A drone's payload plate hangs on two parallel 16 mm aluminium tubes and is gripped at four places. At each place two identical pieces close round the tube, one above and one below. Design that piece: 1,200 a year.

Datum: the tube's axis.

- The plate's underside lies 12 mm above the axis and rests on the upper piece.
- The plate has two holes for M3 screws at each place, 12.5 mm to either side of the axis. The screws pass through both pieces to nuts below.
- Each place carries up to 170 N down or 110 N up, and must not creep along the tube while a 40 N jet pushes the plate aft.
- The tube may be 0.1 mm under or over size.
- The plate is slid along and clamped during assembly, so the tube's coating must not be cut.
- Wet, with vibration.

Upper and lower pieces are the same, so one section serves for all eight in an aircraft. At 1,200 pieces a year, each 16 mm long, that is about 19 m of profile plus saw cuts. Extruding it in 6063-T6 leaves only sawing and two drilled holes to machine in each piece.

The section is 32 mm wide. Its outer face lies 12 mm from the tube's axis, as the plate requires, which leaves 4 mm of metal over the tube. The inner faces stop 0.4 mm short of the axis. Two pieces therefore keep a 0.8 mm gap, and the screws squeeze the tube even if it is 0.1 mm under size.

The 3.4 mm holes at ±12.5 mm leave 2.8 mm to the 8 mm seat radius and 1.8 mm to the outside. All corners of the section, including the edges of the seat, are rounded at 0.6 mm, so they don't cut the tube's coating. Tumbling breaks the edges of the sawn ends, which lead when the clamp is slid along.

The part in FreeCAD (millimetres):

```python
"""Tube clamp."""

import math
import FreeCAD as App
import Part
from FreeCAD import Vector

SIDES = (1, -1)
CLEAR = {3: 3.4, 4: 4.5, 5: 5.5, 6: 6.6}
PAYLOAD_D = 16
CLAMP_W, CLAMP_L, CLAMP_H, CLAMP_GAP, CLAMP_BOLT = 32, 16, 12, 0.4, 12.5

CLAMP_HOLES = [Part.makeCylinder(CLEAR[3] / 2, CLAMP_H, Vector(s * CLAMP_BOLT, 0, 0)) for s in SIDES]
d = PAYLOAD_D

x = CLAMP_W / 2
y = -CLAMP_L / 2
bore_x = math.sqrt((d / 2) ** 2 - CLAMP_GAP ** 2)

outline = Part.makePolygon([
    Vector(bore_x, y, CLAMP_GAP),
    Vector(x, y, CLAMP_GAP),
    Vector(x, y, CLAMP_H),
    Vector(-x, y, CLAMP_H),
    Vector(-x, y, CLAMP_GAP),
    Vector(-bore_x, y, CLAMP_GAP),
])
bore = Part.Arc(
    Vector(-bore_x, y, CLAMP_GAP),
    Vector(0, y, d / 2),
    Vector(bore_x, y, CLAMP_GAP),
).toShape()
section = Part.Face(Part.Wire(outline.Edges + [bore]))

half = section.extrude(Vector(0, CLAMP_L, 0))
long_edges = [e for e in half.Edges if e.BoundBox.YLength > CLAMP_L / 2]
half = half.makeFillet(0.6, long_edges)
for hole in CLAMP_HOLES:
    half = half.cut(hole)

result = half
Part.show(result)
```
